In an air shower, the mains cable has to cross a chamber of filtered air under pressure without opening it to the electrical spaces.

Requirements:
- Lead one cable, 10.6 mm across, straight up from a sealed switch well to the deck above. The well's top face is at 0 and the deck's upper face at 210 mm.
- Be welded airtight to both sheets, and stand 10 mm beyond each for the weld.
- Lower end: takes a push-in rubber bush made for an 18 mm bore.
- Upper end: takes an M20 × 1.5 cable gland with a neck 8 mm long, which grips the cable.
- A second cable rises 50 mm away, with the same gland.
- Surfaces in the chamber meet clean air and must not shed.
- 400 a year.

The gland settles the wall. A common thin tube, 24 mm outside with a 1.5 mm wall, has a 21 mm bore, so an M20 thread would find no metal. I take 24 mm tube with a 3 mm wall: the bore is the 18 mm that the bush wants, and 2 mm of metal remains outside the thread. No separate threaded collar has to be welded on.

The length is 210 mm plus 10 mm at each end, 230 mm. The top is drilled 15 mm deep and tapped for 10 mm, which takes the gland's 8 mm neck with some to spare.

It is sawn from 304 stainless tube, which welds to the stainless sheets round it and needs no coating in the clean air.

CAD program (build123d, mm):

```python
"""Mains conduit. Its top is tapped for the gland that grips the cable.
z = 0 is its lower end, 10 mm below the well's top face."""

from build123d import *

UPPER_DECK_Z = 1980
CONDUIT_OVER = 10
GLAND_D = 20
GLAND_PITCH, GLAND_TAP, GLAND_DRILLED = 1.5, 10, 15  # a tapped seat for it: depths of the thread and of its core hole
ISOLATOR_WELL_ZS = (1510, 1770)
MAINS_CONDUIT_D = 24
MAINS_CONDUIT_WALL = 3
ON, UNDER = (Align.CENTER, Align.CENTER, Align.MIN), (Align.CENTER, Align.CENTER, Align.MAX)
HERE = Location()


def span(window):
    return window[1] - window[0]


MAINS_CONDUIT_ZS = (ISOLATOR_WELL_ZS[1] - CONDUIT_OVER, UPPER_DECK_Z + CONDUIT_OVER)


def holes(seat, spots, d, depth=8):
    """Cuts the piece in hand, which sits at seat, along the fasteners at spots."""
    with Locations(*[seat.inverse() * s * Pos(0, 0, 2) for s in spots]):
        Cylinder(d / 2, depth + 2, align=UNDER, mode=Mode.SUBTRACT)


def ring(outside, bore, t):
    with BuildPart() as washer:
        Cylinder(outside / 2, t, align=ON)
        Hole(bore / 2)
    return washer.part


top = Pos(0, 0, span(MAINS_CONDUIT_ZS))
with BuildPart() as pipe:
    add(ring(MAINS_CONDUIT_D, MAINS_CONDUIT_D - 2 * MAINS_CONDUIT_WALL, span(MAINS_CONDUIT_ZS)))
    holes(HERE, [top], GLAND_D - GLAND_PITCH, GLAND_DRILLED)
    holes(HERE, [top], GLAND_D, GLAND_TAP)  # M20 x 1.5

result = pipe.part
```
